This frame holds the filter of a robot vacuum cleaner across its dirt container. Air rises through it. The owner lifts frame and filter out together, without touching the dirty side. Origin: container's centre, z 0 at the four ribs that carry the frame.

- Ribs: x ±49.5 to ±53.4, y ±20
- Container inside: 105.6 x 65.6 mm at this height
- A 1 mm foam strip, 106.3 x 66.3 mm outside and 100.2 x 60.2 mm inside, is glued on top at z 1.8 and wipes the container's wall
- Filter cartridge: 94 x 50 mm, from z -5.9 to 3.8; under it 1 mm of squeezed foam and 0.3 mm of mesh
- Cover: four fingers press on the cartridge at x ±43.5 to ±48.5, y ±20; its underside is at z 15.5
- An inlet flap below swings up to z -10.5
- Clogged filter: 1,200 Pa, upward
- Yearly need: 100,000

At 1,200 Pa the frame and filter are pushed up with 1,200 x 0.1056 x 0.0656 = 8 N. The cover's fingers take this through the cartridge, so the frame needs no latch. It simply rests on the ribs.

PC-ABS is stiff enough for thin sections and moulds cleanly. The rim is 104.8 x 64.8 mm and 1.8 mm thick, with 0.4 mm of play to the wall for the foam strip to close.

The cartridge sits in a pocket 94.5 x 50.5 mm. Its 1.5 mm floor is a grid of fifteen windows with 2 mm bars, which leave most of the area open. The mesh is glued on top of the bars, as the rising air pushes it away from them.

Two upright loops, 26 mm wide with 20 x 7.5 mm openings, give a fingertip hold beside the filter. They end 1.2 mm under the cover and stand between its fingers. Slides form their openings.

The part in CadQuery (millimetres):

```python
"""Filter frame, in the robot's coordinates: the container (bin or tub below) has its centre at x 0, y -8, and the ribs that carry the frame end at z 48.2."""

import cadquery as cq

DRAFT = 1
RIB_DRAFT = 0.6
BIN_Y = -8
BIN_W = 112
BIN_L = 72
BIN_R = 7
BIN_WALL = 1.8
FILTER_W, FILTER_L, FILTER_Z, FRAME_Z, MESH_Z, FILTER_GRID = 94, 50, (42.3, 52), (39.5, 48.2, 50), (41, 41.3), (5, 3)
GRIP_X = (47.6, 49.4)
GRIP_W = 26
GRIP_TOP = 62.5

TUB = -1.2  # the tub's wall lies this far inside the bin cover's outline


def rect(width, length, r):
    return cq.Sketch().rect(width, length).vertices().fillet(r)


def bin_outline(grow=0):
    return rect(BIN_W + 2 * grow, BIN_L + 2 * grow, BIN_R + grow)


def filter_outline(grow=0):
    return rect(FILTER_W + 2 * grow, FILTER_L + 2 * grow, 3 + grow)


def downward(z):
    return cq.Workplane(cq.Plane(origin=(0, BIN_Y, z), xDir=(1, 0, 0), normal=(0, 0, -1)))


def grip_window():
    z0, z1 = FILTER_Z[1] + 0.5, GRIP_TOP - 2.5
    return (
        cq.Workplane("YZ", origin=(0, BIN_Y, (z0 + z1) / 2))
        .rect(GRIP_W - 6, z1 - z0)
        .extrude(BIN_W / 2, both=True)
        .edges("|X")
        .fillet(2)
    )


# It is lifted out by its two finger loops, with the filter in it, to empty the tub
(across, along), bar = FILTER_GRID, 2
w, l = (FILTER_W - 4) / across, (FILTER_L - 4) / along

flange = (
    cq.Workplane("XY", origin=(0, BIN_Y, FRAME_Z[1]))
    .placeSketch(bin_outline(TUB - BIN_WALL - 0.6))
    .extrude(FRAME_Z[2] - FRAME_Z[1])
)
basket = downward(FRAME_Z[1]).placeSketch(filter_outline(1.9)).extrude(FRAME_Z[1] - FRAME_Z[0], taper=DRAFT)
pocket = downward(FRAME_Z[2]).placeSketch(filter_outline(0.25)).extrude(FRAME_Z[2] - MESH_Z[0], taper=DRAFT)
grip = (
    cq.Workplane("XY", origin=(sum(GRIP_X) / 2, BIN_Y, FRAME_Z[2]))
    .placeSketch(rect(GRIP_X[1] - GRIP_X[0], GRIP_W, 0.6))
    .extrude(GRIP_TOP - FRAME_Z[2], taper=RIB_DRAFT)
)
openings = (
    cq.Workplane("XY", origin=(0, BIN_Y, FRAME_Z[0]))
    .rarray(w, l, across, along)
    .rect(w - bar, l - bar)
    .extrude(2)
    .edges("|Z")
    .fillet(1.5)
)

result = (
    flange.union(basket)
    .cut(pocket)
    .union(grip)
    .union(grip.mirror("YZ"))
    .cut(grip_window())
    .cut(openings)
)
```
